- Clamps the outer rings of a press screw's two bearings in their housing. Positions run rearward from the housing's front face.
- Housing: M36 x 1 thread from 0 to 6, then a 36.4 mm relief to 8. A radial locking screw meets the thread at 3.6.
- Bearings: 12 x 32 x 10 mm, the first starting at 8. Its outer ring's face spans 27.6 to 32 mm. The inner ring, 20.2 mm across, and the seal between them, sunk 0.3 mm below their faces, must stay untouched.
- An 18 mm collar turns with the screw, from 2 to 8.
- A urethane stop with a 22 mm bore lands on this part's front and on the housing's face round it at the end of the return stroke, so nothing may stand out there.
- When the ram jams in a pull, the bearings push forward on this part with 5,280 N.
- Greased surroundings, 10 to 35 °C; 300 a year.

What matters is that the clamping face is square to the thread, so both are cut in one chucking. The nut is turned from C45 and blackened.

- **Length, 8 mm:** it reaches the bearing while its front lies flush with the housing, where the stop lands.
- **Thread, M36 x 1 over 6 mm:** with chamfers, 4.6 mm is full thread. If half of that carries the jam, the shear is 5,280 / (π x 36 x 2.3) = 20 MPa.
- **Nose, 31.6 mm:** it passes the thread and presses on the outer ring only.
- **Recess, 27 mm across and 1 mm deep:** it keeps the nut 1 mm off the turning inner ring. Its chamfered edge opens to 27.6 mm, where the seal begins, and the sunk seal stays 0.3 mm clear.
- **Bore, 20 mm:** 1 mm clear all round the turning collar.
- **Two 3 mm holes on a 29 mm circle:** they take a pin spanner and leave the front face flat for the stop.

The part in build123d (millimetres):

```python
"""Housing nut."""

import functools
import math
from build123d import *

FRONT = (0, -1, 0)
REAR = (0, 1, 0)
RIGHT = (1, 0, 0)
JOURNAL_D = 12
HOUSING_NUT_D = 36
HOUSING_NUT_L = 8
HOUSING_THREAD_L = 6
HOUSING_NUT_BORE = 20
SPANNER_PCD, SPANNER_HOLE = 29, (3, 3.5)
THRUST_BEARING, THRUST_ABUTMENT = (JOURNAL_D, 32, 10), 27  # 7201


def facing(point, way, x_dir=None):
    """The place at point whose z axis points that way."""
    return Location(Plane(origin=point, z_dir=way, x_dir=x_dir or (REAR if abs(way[0]) == 1 else RIGHT)))


def on_circle(d, angles):
    return [(d / 2 * math.cos(math.radians(a)), d / 2 * math.sin(math.radians(a))) for a in angles]


def on_face(points, y, way, z=0):
    """Places for holes or screws in a face across the axis that looks that way."""
    return [facing((u, y, z + v), way) for u, v in points]


SPANNER_HOLES = on_circle(SPANNER_PCD, (90, 270))


def section(outside, inside=(), start=0, edge=0.4, axis=Axis.Y):
    """Half section of a turned piece. Steps are (diameter, where it ends[, chamfer]); every outer corner is chamfered."""

    def run(steps):
        points, at = [], start
        for d, to, *chamfered in steps:
            points += [(d / 2, along, chamfered[0] if chamfered else edge) for along in (at, to)]
            at = to
        return points

    outline = run(outside) + run(inside or [(0, outside[-1][1])])[::-1]
    points = []
    for k, (r, along, size) in enumerate(outline):
        here = Vector(r, along)
        come, go = here - Vector(outline[k - 1][:2]), Vector(outline[(k + 1) % len(outline)][:2]) - here
        size = min(size, round(0.4 * min(come.length, go.length), 1))
        if r and size and come.cross(go).Z > 0:
            points += [here - come.normalized() * size, here + go.normalized() * size]
        else:
            points.append(here)
    with BuildSketch(Plane.XY if axis == Axis.Y else Plane.XZ) as half:
        Polygon(*[(p.X, p.Y) for p in points], align=None)
    return half.sketch


@functools.cache
def hole(*steps, point=False, mouth=0):
    """What drills take out below z = 0. Steps are (diameter, depth)."""
    outline, top = [(0, 0)], 0
    for d, depth in steps:
        outline += [(d / 2, -top), (d / 2, -depth)]
        top = depth
    if mouth:
        outline[1:2] = [(steps[0][0] / 2 + mouth, 0), (steps[0][0] / 2, -mouth)]
    with BuildPart() as cutter:
        with BuildSketch(Plane.XZ):
            Polygon(*outline, (0, -top - 0.3 * d * point), align=None)
        revolve(axis=Axis.Z)
    return cutter.part


d = THRUST_BEARING[1]
with BuildPart() as nut:
    outside = [(HOUSING_NUT_D, HOUSING_THREAD_L, 0.7), (d - 0.4, HOUSING_NUT_L)]
    revolve(section(outside, [(HOUSING_NUT_BORE, HOUSING_NUT_L - 1), (THRUST_ABUTMENT, HOUSING_NUT_L)], edge=0.3), Axis.Y)
    with Locations(*on_face(SPANNER_HOLES, 0, FRONT)):
        add(hole(SPANNER_HOLE, point=True), mode=Mode.SUBTRACT)

result = nut.part
```
